Design the striker for a large hanging bell that should sound soft and hollow. It hangs on two 3 mm steel wire prongs, in line with each other, whose common axis is the datum. Each prong is straight from 1 to 9 mm off the bell's centre line, then bends up into a leg. The legs lean inward, and 15 mm above the datum they are 21 mm apart inside.

The bell's lip is a 3 mm round with a 141 mm opening, and the mouth's lowest plane is 143 mm below the datum. The striker turns on the prongs and should meet the lip after 15 to 25°.

People also ring the bell by pushing the striker from below, so at least 50 mm must stand out, comfortable to hold. Someone may pull on it with 110 N. Keep it below 100 g. It hangs outdoors, and we make 600 a year.

A soft, hollow knock under 100 g points to wood, and repeated blows on a steel lip call for a dense one. I choose rosewood, cut by hand with the grain along the stick and oiled against damp; it comes to about 70 g.

The stick is 224 mm long and reaches 65 mm below the mouth. It is 18 mm thick at the top, to fit between the wire legs, 24 mm near the lip and 28 mm at the tip, where the hand takes it. It meets the lip at about 22°. Both ends are rounded to 3 mm.

The cross hole is 4.5 mm, loose on 3 mm wire so the stick swings freely, and countersunk to 7 mm to clear the bends. It sits 16 mm from the top, leaving three hole diameters of wood above. At 110 N the prongs press on about 7 mm of wood each: 55/(3 × 7) = 2.6 MPa.

The model, in CadQuery:

```python
"""Clapper. Origin at the top end."""

import cadquery as cq

CLAPPER_L, CLAPPER_TOP_D = 224, 18
FLARE_L, FLARE_D, CLAPPER_TIP_D = 70, 24, 28
CLAPPER_EDGE_R = 3
HOLE_D, HOLE_DOWN, HOLE_MOUTH_D = 4.5, 16, 7
HOLE_L = CLAPPER_TOP_D + (FLARE_D - CLAPPER_TOP_D) * HOLE_DOWN / (CLAPPER_L - FLARE_L)

clapper = (
    cq.Workplane("XZ")
    .polyline([
        (0, 0),
        (0, -CLAPPER_L),
        (CLAPPER_TIP_D / 2, -CLAPPER_L),
        (FLARE_D / 2, FLARE_L - CLAPPER_L),
        (CLAPPER_TOP_D / 2, 0),
    ])
    .close()
    .revolve(360, (0, 0), (0, 1))
    .edges(">Z or <Z")
    .fillet(CLAPPER_EDGE_R)
)

# Cross hole along Y, with a 90 degree countersink at each mouth
sink = (HOLE_MOUTH_D - HOLE_D) / 2
hole = (
    cq.Workplane("XY", origin=(0, 0, -HOLE_DOWN))
    .polyline([
        (0, -HOLE_L),
        (HOLE_MOUTH_D / 2, -HOLE_L),
        (HOLE_MOUTH_D / 2, -HOLE_L / 2),
        (HOLE_D / 2, -HOLE_L / 2 + sink),
        (HOLE_D / 2, HOLE_L / 2 - sink),
        (HOLE_MOUTH_D / 2, HOLE_L / 2),
        (HOLE_MOUTH_D / 2, HOLE_L),
        (0, HOLE_L),
    ])
    .close()
    .revolve(360, (0, 0), (0, 1))
)

result = clapper.cut(hole)
```
